- Drives the toothed rubber track of a window-cleaning robot: 0.36 N m rated, 0.5 N m peak, 52 rpm, both ways.
- Datum: the shaft's axis, and the belt's middle as z 0.
- Shaft: ⌀5 with two flats, 4 mm across, along the pulley's whole length.
- Belt: 18 mm wide, T5 teeth 1.2 mm high. It is 2.6 mm thick without its teeth, and its cords lie 0.4 mm above the tooth side. Its outside runs on the glass, 16.5 mm below the axis.
- Fixed cheeks at z ±10.5, which also keep the pulley in place along the shaft.
- A second pulley, 85 mm away, stops the belt from drifting toward −z. This one must stop it toward +z.
- Water, detergent, some grit.
- Needed: 100,000 a year.

The belt fixes the diameter. Its tooth side lies 16.5 − 2.6 = 13.9 mm from the axis and its cords at 14.3 mm. That is a pitch length of 90 mm, or 18 teeth of 5 mm.

Moulded acetal gives the teeth in one shot and runs wet without swelling much. Solid, the pulley would sink and lose its roundness. So both faces are cored out, which leaves a toothed rim, a 9 mm hub and a 2 mm web under the belt's middle.

There is one flange, on +z. It is 1 mm thick and 30.8 mm across, so its edge stays 1.1 mm off the glass. With no flange on the other side, the belt slides on from there and the mould can part under the flange.

The hub is 20.6 mm long and has 0.2 mm of play to each cheek. Two core pins meet inside its bore. The middle 5 mm is straight, 0.03 mm clear of the shaft all round, and the ends widen with draft.

CAD program (build123d, mm):

```python
"""Drive pulley."""

import math
from build123d import *

WALL = 2.0
DRAFT = 0.6
HUB_LAND = 5.0
CUT = Mode.SUBTRACT
PULLEY_TEETH = 18
BELT_W = 18.0
PULLEY_R = 13.9
CHEEK = 10.5
END_PLAY = 0.2
FLANGE_Z = (CHEEK - END_PLAY - 1.0, CHEEK - END_PLAY)
SHAFT_D = 5.0
SHAFT_FLAT = 2.0


def taper(outline, z0, z1, mode=Mode.ADD, draft=DRAFT):
    """Extrudes an outline from z0, where it is widest, to z1, with draft."""
    solids = [Solid.extrude(Pos(0, 0, z0) * face, (0, 0, z1 - z0)) for face in outline.faces()]
    if draft:
        root = Plane((0, 0, z0), z_dir=(0, 0, z1 - z0))
        solids = [solid.draft(solid.faces().filter_by(Plane.XY, reverse=True), root, draft) for solid in solids]
    add(solids, mode=mode)


def rounded(corners):
    """An outline through corners (x, y, radius)."""
    with BuildSketch() as outline:
        Polygon(*[(x, y) for x, y, _ in corners], align=None)
        for x, y, r in corners:
            if r:
                fillet(outline.vertices().sort_by_distance((x, y, 0))[0], r)
    return outline.sketch


def two_flats(d, across):
    """A circle with a flat toward +y and one toward -y."""
    with BuildSketch() as outline:
        Circle(d / 2)
        Rectangle(2 * d, across, mode=Mode.INTERSECT)
    return outline.sketch


def span(size, middle=0.0):
    return (middle - size / 2, middle + size / 2)


def post(d, z0, z1, mode=Mode.ADD, draft=DRAFT):
    """A round boss or cored hole, d across at z0, that narrows toward z1."""
    radii = (d / 2, d / 2 - abs(z1 - z0) * math.tan(math.radians(draft)))
    with Locations((0, 0, (z0 + z1) / 2)):
        if draft:
            Cone(*(radii if z1 > z0 else radii[::-1]), abs(z1 - z0), mode=mode)
        else:
            Cylinder(d / 2, abs(z1 - z0), mode=mode)


def rod(d, z0, z1):
    post(d, z0, z1, draft=0)


def hub_bore(outline, z0, z1):
    """A long bore whose two core pins meet in the middle: straight there, and drafted toward both ends."""
    low, high = span(HUB_LAND, (z0 + z1) / 2)
    taper(outline, low, high, CUT, 0)
    taper(outline, low, z0, CUT, -DRAFT)
    taper(outline, high, z1, CUT, -DRAFT)


def shaft_outline(play=0.0):
    return two_flats(SHAFT_D + 2 * play, 2 * (SHAFT_FLAT + play))


def pulley_blank():
    """A T5 pulley with one flange, on +z. It has its nominal size under the belt's middle."""
    (flange, end), hub = FLANGE_Z, SHAFT_D + 2 * WALL
    with BuildPart() as pulley:
        post(2 * (PULLEY_R + flange * math.tan(math.radians(DRAFT))), flange, -BELT_W / 2)
        groove = rounded([(-1.0, PULLEY_R - 1.55, 0), (1.0, PULLEY_R - 1.55, 0), (1.9, PULLEY_R + 0.4, 0), (-1.9, PULLEY_R + 0.4, 0)])
        with PolarLocations(0, PULLEY_TEETH):
            taper(groove, -BELT_W / 2, flange, CUT)
        rod(2 * PULLEY_R + 3, flange, end)
        for way, face in ((1, end), (-1, -BELT_W / 2)):
            post(2 * PULLEY_R - 6.4, face, way, CUT)
            post(hub, 0, way * end)
    return pulley.part


with BuildPart() as pulley:
    add(pulley_blank())
    hub_bore(shaft_outline(0.03), -CHEEK, CHEEK)

result = pulley.part
```
